- Fixed axle for the two free-turning rear wheels of a track, one at each end. Distances are from its middle.
- Two holders grip it, with 30 mm H7 bores from 40 to 72.4 mm on each side. An M8 set screw in each presses on it at 50 mm.
- A loose tube with a 31 mm bore lies between the holders.
- Each wheel turns on a plastic bush of 30.2 mm bore, 77.4 mm long. It runs against a plate whose face is at 75.4 mm and needs 1 mm of end play.
- A washer 38 mm across with a 10.5 mm hole keeps each wheel on.
- Load: 3.1 kN on each wheel, at 116 mm, when the laden robot drops at double load on this axle alone. The belt alone pulls with up to 1.65 kN.
- Flooded with salt water and sand, without seals.
- 50 a year.

Sand between bush and axle is the main enemy, so the running surface must be harder than plain stainless. I turn the axle from 316 bar, grind both ends to 29.9 mm and hard-chrome them. The chrome adds 0.05 mm, which leaves 0.25 mm of play in the bush for silt and still slides through the holders.

The length is 307.6 mm. Each end stands at 153.8 mm, so the washer closes on the axle and leaves the wheel its 1 mm. An M10 thread, 20 mm deep, takes the washer's screw.

The middle is waisted to 25 mm, inside the loose tube, so only the ends need grinding. It is also the weakest section. With 3.1 kN acting 60 mm outside the middle of a holder, the moment is 186 N·m and the stress 121 MPa, below the roughly 200 MPa at which 316 yields.

The part in OpenSCAD (millimetres):

```openscad
// Idler axle.

$fn = 96;
eps = 0.01;

PITCH = 1.5;  // M10
LEAD_IN = 0.5;
WHEEL_V = 128;
WHEEL_T = 25;
JOURNAL_D = 30;
AXLE_D = JOURNAL_D - 0.1;  // as ground; its hard chrome adds 0.05

AXLE_END = WHEEL_V + WHEEL_T + 0.8;
AXLE_WAIST_D = 25;
AXLE_WAIST = [34, 24];

module drill(d, depth) {
    translate([0, 0, -depth])
        cylinder(d = d, h = depth + eps);
}

// Blind threads, drilled three pitches deeper.
module tap(d, pitch, depth) {
    drill(d, depth);
    drill(d - pitch, depth + 3 * pitch);
}

// Section of a turned piece from the [radius, z] points of its upper half.
module shaft_section(half) {
    polygon(concat(
        half,
        [for (i = [len(half) - 1 : -1 : 0]) [half[i][0], -half[i][1]]]
    ));
}

difference() {
    rotate_extrude()
        shaft_section([
            [0, AXLE_END],
            [AXLE_D / 2 - LEAD_IN, AXLE_END],
            [AXLE_D / 2, AXLE_END - LEAD_IN],
            [AXLE_D / 2, AXLE_WAIST[0]],
            [AXLE_WAIST_D / 2, AXLE_WAIST[1]]
        ]);

    for (a = [0, 180])
        rotate([a, 0, 0])
            translate([0, 0, AXLE_END])
                tap(10, PITCH, 20);
}
```
